- Joins a gearmotor's shaft to a bought wheel on a small indoor robot. The wheel is changed on site; this piece stays on the shaft.
- Distances are outward from the motor's face.
- Shaft: 4 mm, ending at 12 mm, with a flat (3.5 mm across) from 4 mm to the end.
- The motor's boss, 7 mm across, reaches 2.5 mm. Two screw heads, 5.6 mm across and 8.5 mm either side of the axis, reach 4.4 mm.
- Wheel: hexagon socket 12.1 mm across flats and 6 mm deep, its floor at 17.5 mm. Behind the floor is a 3 mm web with a hole for an M3 screw from outside.
- Peak torque 0.7 N m; up to 37 N across the axis at the wheel.
- 200 a year.

The wheel dictates a 12 mm hexagon, so I start from brass hexagon bar: the driving flats come with the stock, and C360 turns and taps cleanly.

The hub is 14 mm long, from 3.5 to 17.5 mm off the motor's face. Its bore is 4.03 mm and 8.5 mm deep with a flat floor. Pushed home, it stands on the shaft's end, which places the wheel without measuring.

The inner 8 mm are turned down to 10.5 mm. That passes the motor's screw heads with 8.5 − 2.8 − 5.25 = 0.45 mm to spare. The last 6 mm keep the hexagon and fill the wheel's socket.

An M3 cross thread, 4 mm from the inner end, takes a set screw onto the shaft's flat. The outer end has an M3 thread 5.5 mm long for the wheel's screw, so a wheel comes off without disturbing the set screw.

The model, in CadQuery:

```python
"""Wheel hub. z = 0 faces the motor; the set screw, at +y, bears on the shaft's flat."""

import math

import cadquery as cq

LEAD_IN, BREAK = 0.5, 0.3  # chamfers
WHEEL_X = 92.5
MOTOR_X = 75
SHAFT_D = 4
SHAFT_L = 12
HUB_NECK, HUB_NECK_L, HUB_AF, HUB_BORE_L, HUB_SET = 10.5, 8, 12, 8.5, 4  # 12 mm hexagon of model wheels
HUB_X = MOTOR_X + SHAFT_L - HUB_BORE_L  # pushed home, the floor of its bore stands on the shaft's end
HUB_L = WHEEL_X - HUB_X
HUB_BORE = SHAFT_D + 0.03


def turned(*points):
    """A solid of revolution about z from its outline of (radius, z)."""
    return cq.Workplane("XZ").polyline(points).close().revolve(360, (0, 0, 0), (0, 1, 0))


hub = (
    cq.Workplane("XY")
    .circle(HUB_NECK / 2)
    .extrude(HUB_NECK_L)
    .union(
        cq.Workplane("XY", origin=(0, 0, HUB_NECK_L))
        .polygon(6, HUB_AF / math.cos(math.pi / 6))
        .extrude(HUB_L - HUB_NECK_L)
    )
    .intersect(
        turned(
            (0, 0),
            (HUB_NECK / 2 - LEAD_IN, 0),
            (HUB_AF, HUB_AF - HUB_NECK / 2 + LEAD_IN),
            (HUB_AF, HUB_L - HUB_AF / 2),
            (HUB_AF / 2, HUB_L),
            (0, HUB_L),
        )
    )
    .cut(cq.Workplane("XY").circle(HUB_BORE / 2).extrude(HUB_BORE_L))
    .cut(cq.Workplane("XY").circle(3 / 2).extrude(HUB_L))  # tapped M3 from the far end
    .cut(turned((0, 0), (SHAFT_D / 2 + BREAK, 0), (0, SHAFT_D / 2 + BREAK)))
    .cut(cq.Workplane("XZ", origin=(0, 0, HUB_SET)).circle(3 / 2).extrude(-HUB_AF))  # tapped M3
)

result = hub
```
